Two seat pads, one behind each thigh, are joined by a cross link. At each end a small block must let the link swing both ways, so that the wearer's hips stay free.

Datum: the upright pin's axis at mid-height.
- The pad's post comes from the front. It is 14 wide, rounded about the upright pin, and 20.2 high. It must swing 20 degrees inward and 60 outward.
- The link's eye is 12.6 thick and turns on a fore-and-aft pin 22 toward the other leg. Its end reaches 7.2 past that pin; its neck widens by 8 degrees a side. It needs 80 degrees of tilt each way.
- Both pins are steel, 5 mm, with heads 8 across and 1.2 high. The upright one is 27.5 long, the other 19. They turn freely in post and eye, so the block must hold them.
- Pull along the link: 250 N.
- Worn against clothing; 40,000 a year.

Two crossed pivots only 22 mm apart suggest one solid block with a clevis at one end and a pocket at the other. It is moulded in PA6-GF30, 49 long, 28 high and 22 deep.

The pocket is open to the front and the outer end. Its side walls are cut to 23 degrees inward and 60 outward, so the post has its full swing. Walls of 3.6 above and below hold the upright pin. It ends 0.5 short of the face away from its head and tapers over its last 0.8, so 3.6 - 0.5 - 0.8 = 2.3 of that wall bears fully; half of the 250 N presses there with 125 / (2.3 × 5) = 11 MPa, still light for PA6-GF30.

The clevis slot is 13 wide for the 12.6 eye and open above and below, so the link tilts without meeting a floor. About 4 mm of wall stays between slot and pocket.

Both pin bores are 4.96, a press fit on 5 mm. The fore-and-aft bore is blind at the rear, and its pin's head lies flush in a recess. Rounded rear edges suit clothing.

CAD program (build123d, mm):

```python
"""End block."""

import math
from build123d import *

DRAFT = 1
RIB_DRAFT = 0.5
PIN_RIM = 1.5
PIN_HEAD_H = 1.2
PIN_GRIP = 0.04
BLOCK_R, BLOCK_HALF, BLOCK_END, TILT_X, BLOCK_WALL = 14, 11, 13, 22, 3.6
BLOCK_REAR_ROUND, BLOCK_FRONT_ROUND = 5, 9
EYE_HALF = 6.3
EYE_END = 7.2
POST_R = 7
CROSS_PIN_D = 5
TILT_PIN_L = 19
POCKET_SWING = (-23, 60)


def cos(angle):
    return math.cos(math.radians(angle))


def tan(angle):
    return math.tan(math.radians(angle))


CROSS_SEAT = CROSS_PIN_D - PIN_GRIP


def facing(y):
    """A sketch plane across the leg at depth y, with x to the right and z up; it faces the rear."""
    return Plane.XZ.offset(-y)


def outline(plane, *corners):
    """A closed outline; a corner's third number rounds it."""
    with BuildSketch(plane) as sketch:
        Polygon(*[corner[:2] for corner in corners], align=None)
        for corner in corners:
            if len(corner) > 2:
                fillet(sketch.vertices().sort_by_distance((*corner[:2], 0))[0], corner[2])
    return sketch.sketch


def block_slot():
    """The end block's clevis, drafted from its middle toward top and bottom."""
    floor = TILT_X - EYE_END - 0.15
    with BuildPart() as slot:
        with BuildSketch():
            with Locations((floor, 0)):
                Rectangle(3 * BLOCK_R, 2 * EYE_HALF + 0.4, align=(Align.MIN, Align.CENTER))
        extrude(amount=BLOCK_R + 1, both=True, taper=-RIB_DRAFT)
    return slot.part


def block_pocket():
    """The room in which the pad's post swings, open to the front and to the outer end."""
    inward, outward = POCKET_SWING
    r, floor, front, end = POST_R + 0.15, BLOCK_WALL - BLOCK_HALF, BLOCK_HALF + 1, -BLOCK_END - 1
    right, left = TILT_X - EYE_END - BLOCK_WALL - 0.6, BLOCK_WALL - BLOCK_END
    corners = [(right, floor, 1), (right + 0.1, (right + 0.1 - r / cos(inward)) / tan(-inward)), (r / cos(inward) - front * tan(inward), front), (end, front),
               *[(x, (-x - r / cos(outward)) / tan(outward)) for x in (end, left - 0.1)], (left, floor, 1.5)]
    half = BLOCK_R - BLOCK_WALL
    with BuildPart() as pocket:
        extrude(outline(Plane.XY, *corners), amount=BLOCK_R, both=True)
        extrude(outline(Plane.YZ, (floor - 1, 0.1 - half), (front, -half - 0.1), (front, half + 0.1), (floor - 1, half - 0.1)), amount=TILT_X, both=True, mode=Mode.INTERSECT)
    return pocket.part


with BuildPart() as block:
    with BuildSketch(facing(0)):
        with BuildLine():
            FilletPolyline((TILT_X, BLOCK_R), (-BLOCK_END, BLOCK_R), (-BLOCK_END, -BLOCK_R), (TILT_X, -BLOCK_R), radius=3)
            CenterArc((TILT_X, 0), BLOCK_R, -90, 180)
        make_face()
    extrude(amount=BLOCK_HALF, both=True, taper=RIB_DRAFT)
    fillet(block.faces().sort_by(Axis.Y)[0].edges(), 2.5)
    end, far = BLOCK_END + 0.2, TILT_X + 2 * BLOCK_R
    plan = outline(Plane.XY, (-end, -BLOCK_HALF - 0.2, BLOCK_REAR_ROUND), (far, -BLOCK_HALF - 0.2), (far, BLOCK_HALF + 0.2), (-end, BLOCK_HALF + 0.2, BLOCK_FRONT_ROUND))
    extrude(plan, amount=2 * BLOCK_R, both=True, mode=Mode.INTERSECT)
    add([block_pocket(), block_slot()], mode=Mode.SUBTRACT)
    Cylinder(CROSS_SEAT / 2, 3 * BLOCK_R, mode=Mode.SUBTRACT)
    with BuildSketch(facing(BLOCK_HALF)):
        with Locations((TILT_X, 0)):
            Circle(CROSS_SEAT / 2)
    extrude(amount=PIN_HEAD_H + TILT_PIN_L + 0.4, mode=Mode.SUBTRACT)  # blind at the rear
    with BuildSketch(facing(BLOCK_HALF)):
        with Locations((TILT_X, 0)):
            Circle(CROSS_PIN_D / 2 + PIN_RIM + 0.2)
    extrude(amount=PIN_HEAD_H, taper=2 * DRAFT, mode=Mode.SUBTRACT)  # the head lies flush

result = block.part
```
